In the hips and ankles of a walking robot, a cross rocks about a horizontal axis 36 mm from a flat base, and a lug at each end holds its spherical plain bearing, whose outer ring is 26 mm in diameter and 9 mm wide. The ring's inner edge lies 37 mm from the joint's centre, and the cross can push it outward with 2.4 kN while a cylinder loads it with 3.4 kN across. On the base, in line with the bearing's axis seen from above and 43 mm out from the joint's centre, are holes for M5 screws 15 mm to either side, which reach 10 mm past the base's face, and 4 mm dowels 6 mm to either side, standing 6 mm proud. Eight are needed a year.

The outward push governs, because it bends the lug about its foot: 2400 × 36 = 86 N m. A foot 42 mm wide and 12 mm thick sees 86,400 / 1008 = 86 MPa, easy for 7075-T6. The same moment pries on the two M5 screws with 86,400 / 6 / 2 = 7.2 kN each, and (86,400 + 3400 × 7.5) / 6 / 2 = 9.3 kN if the cylinder lifts at the same time, as the ring's middle is 7.5 mm from the outer edge that the lug tips about, so they must be of class 12.9 and properly tightened.

I mill the lug from plate. The bearing seat is bored 25.99 mm for a light press, 9 mm deep from the inner face. A 3 mm lip with a 23 mm hole closes the outer side, so the push goes into metal and not into the fit. The head's 19 mm radius leaves 6 mm round the ring.

The M5 threads are 11.5 mm deep. The dowel holes are reamed to 4.03 mm, so a pair slips on in spite of small errors in spacing.

The part in CadQuery (millimetres):

```python
"""Lug. The origin is on the bearing's axis, in the outer face; y points away from the base, which is at y = -36, and z toward the joint's centre."""

import math
import cadquery as cq

PITCH = {3: 0.5, 4: 0.7, 5: 0.8, 6: 1, 8: 1.25, 10: 1.5}  # ISO 261
LEAD = 0.5  # lead-in of seats, bores and shaft ends
DOWEL_D, DOWEL_L = 4, 12
DOWEL_HOLE = DOWEL_L / 2 + 1
DOWEL_SLIP = DOWEL_D + 0.03  # reamed oversize in its mate: the play takes up what the distance of a pair scatters on the mill
M5_DEEP = 11.5
BEARING_D, BEARING_RING, BEARING_LIP = 26, 9, 23  # GEH 12; ring: the outer ring's width; lip: the bore of the shoulder behind the outer ring
SEAT_TIGHT = 0.01  # M7 in the links, where two lips face each other
BASE_Z = 36  # from the base's face to the axes
LUG_T = 12
LUG_W = 42
LUG_R = 19
LUG_SCREW, LUG_DOWEL = 15, 6


def tap(part, points, d, depth, pitch=None):
    """A blind thread, with its core hole running on."""
    pitch = pitch or PITCH[d]
    part = part.pushPoints(points).hole(d, depth)
    return part.pushPoints(points).hole(round(d - pitch, 1), depth + 2.5 * pitch)


# where the flank from the base's corner touches the round end
angle = math.acos(LUG_R / math.hypot(LUG_W / 2, BASE_Z)) - math.atan2(BASE_Z, LUG_W / 2)
flank_x, flank_y = LUG_R * math.cos(angle), LUG_R * math.sin(angle)

lug = (
    cq.Workplane("XY")
    .moveTo(-LUG_W / 2, -BASE_Z)
    .lineTo(LUG_W / 2, -BASE_Z)
    .lineTo(flank_x, flank_y)
    .threePointArc((0, LUG_R), (-flank_x, flank_y))
    .close()
    .extrude(LUG_T)
)

# The seat of the outer ring, and the lip that it is pressed to
lug = (
    lug.copyWorkplane(cq.Workplane("XY", origin=(0, 0, LUG_T)))
    .pushPoints([(0, 0)])
    .cboreHole(BEARING_LIP, BEARING_D - SEAT_TIGHT, BEARING_RING)
    .faces(">Z")
    .edges(cq.selectors.RadiusNthSelector(0))
    .chamfer(LEAD)
)

# Screws and dowels in the base
lug = lug.copyWorkplane(cq.Workplane("XZ", origin=(0, -BASE_Z, LUG_T / 2)))
lug = tap(lug, [(-LUG_SCREW, 0), (LUG_SCREW, 0)], 5, M5_DEEP)
lug = lug.pushPoints([(-LUG_DOWEL, 0), (LUG_DOWEL, 0)]).hole(DOWEL_SLIP, DOWEL_HOLE)

result = lug
```
